Rotor shaft for a drone motor, 1,200 a year, used outdoors. z = 0 is the bottom of the lower bearing, and z points up to the propeller.

Two ball bearings of 4 mm bore lie at z 0 to 4 and 12.6 to 16.6; the shaft must slide through them at assembly. A 0.3 mm washer and a DIN 6799 clip of size 3.2, 0.6 mm thick, go under the lower one. Springs between upper bearing and rotor push the rotor up with 30 N.

The rotor is aluminium, with a 4.00 mm bore from z 17.6 to 23 and a 6 mm recess above it to z 24. It must not slip on the shaft or lift off it. The propeller, bore 4 mm, lies from z 24 to 28, and a clamp plate of 4.1 mm bore above that; both need centring. Their screws go into the rotor, so they carry the torque.

Thrust is 22 N upward. In cruise the propeller rocks the shaft with 0.65 N m, twice a turn.

Three jobs along one 4 mm line call for three slightly different diameters. In the bearings the shaft is 3.99 mm and slips. In the rotor it is 4.02 mm, which presses into the 4.00 mm bore over 4.8 mm. Above, a 3.96 mm end centres the propeller and reaches 2 mm into the clamp plate.

Thrust and spring pull the rotor up with 52 N. The press fit alone holds that: at a cautious 100 MPa and a friction of 0.1, its 60 mm² take about 600 N. Should it ever slacken, a 5.5 mm collar on top of the rotor still holds it down. The collar lies in the recess, 0.1 mm below the propeller. At the bottom the clip's groove carries thrust and spring, 52 N on about 3 mm², since the clip is open on one side: only 17 MPa. It lies below the lower bearing, where nothing bends the shaft.

Bending is greatest at the upper bearing: 0.65 N m on 6.2 mm³ is about 104 MPa, reversed millions of times. Stainless 420 hardened to 50 HRC stands that, resists rain, and doesn't wear under the bearing rings. It is turned from bar, hardened, then ground.

The model, in build123d:

```python
"""Shaft. It slips through the bearings; the collar backs up the press fit in the rotor (the bell), and the upper end centres the propeller.

Here z = 0 lies 1 mm below the bottom of the lower bearing, so every height is 1 mm more than in the brief.
"""

from build123d import *

STATOR_H = 4
STATOR_Z = 14.1
RING_H = 5
RING_Z = STATOR_Z + (STATOR_H - RING_H) / 2
BELL_NOSE = RING_Z + RING_H
BEARING_BORE = 4
SHIM_T = 0.3
BEARING_LOW = 1
PROP_Z = 25
SHAFT_SLIP, SHAFT_PRESS, SHAFT_COLLAR, COLLAR_H, SHAFT_END = 3.99, 4.02, 5.5, 1, -1.5
CLIP_GROOVE, CLIP_T = 3.2, 0.6  # DIN 6799
PROP_HUB_T = 4


def outline(points):
    """A face on the XY plane with these corners."""
    face = Face(Wire.make_polygon([(x, y, 0) for x, y in points]))
    return face if face.normal_at().Z > 0 else -face


def turned(profile, axis=Axis.Z):
    """A solid of revolution from (radius, height) corners; about X they are (length, radius)."""
    return Solid.revolve(Plane.XZ * outline(profile), 360, axis)


GROOVE_TOP = BEARING_LOW - SHIM_T
SHAFT_TOP, SHAFT_R = PROP_Z + PROP_HUB_T + 2, SHAFT_SLIP / 2

pilot, collar = BEARING_BORE / 2 - 0.02, PROP_Z - COLLAR_H
with BuildPart() as shaft:
    add(turned([(0, SHAFT_END), (SHAFT_R - 0.3, SHAFT_END), (SHAFT_R, SHAFT_END + 0.3), (SHAFT_R, GROOVE_TOP - CLIP_T - 0.05),
                (CLIP_GROOVE / 2, GROOVE_TOP - CLIP_T - 0.05), (CLIP_GROOVE / 2, GROOVE_TOP), (SHAFT_R, GROOVE_TOP),
                (SHAFT_R, BELL_NOSE + 0.3), (SHAFT_PRESS / 2, BELL_NOSE + 0.6), (SHAFT_PRESS / 2, collar), (SHAFT_COLLAR / 2, collar),
                (SHAFT_COLLAR / 2, PROP_Z - 0.1), (pilot, PROP_Z - 0.1), (pilot, SHAFT_TOP - 0.3), (pilot - 0.3, SHAFT_TOP), (0, SHAFT_TOP)]))

result = shaft.part
```
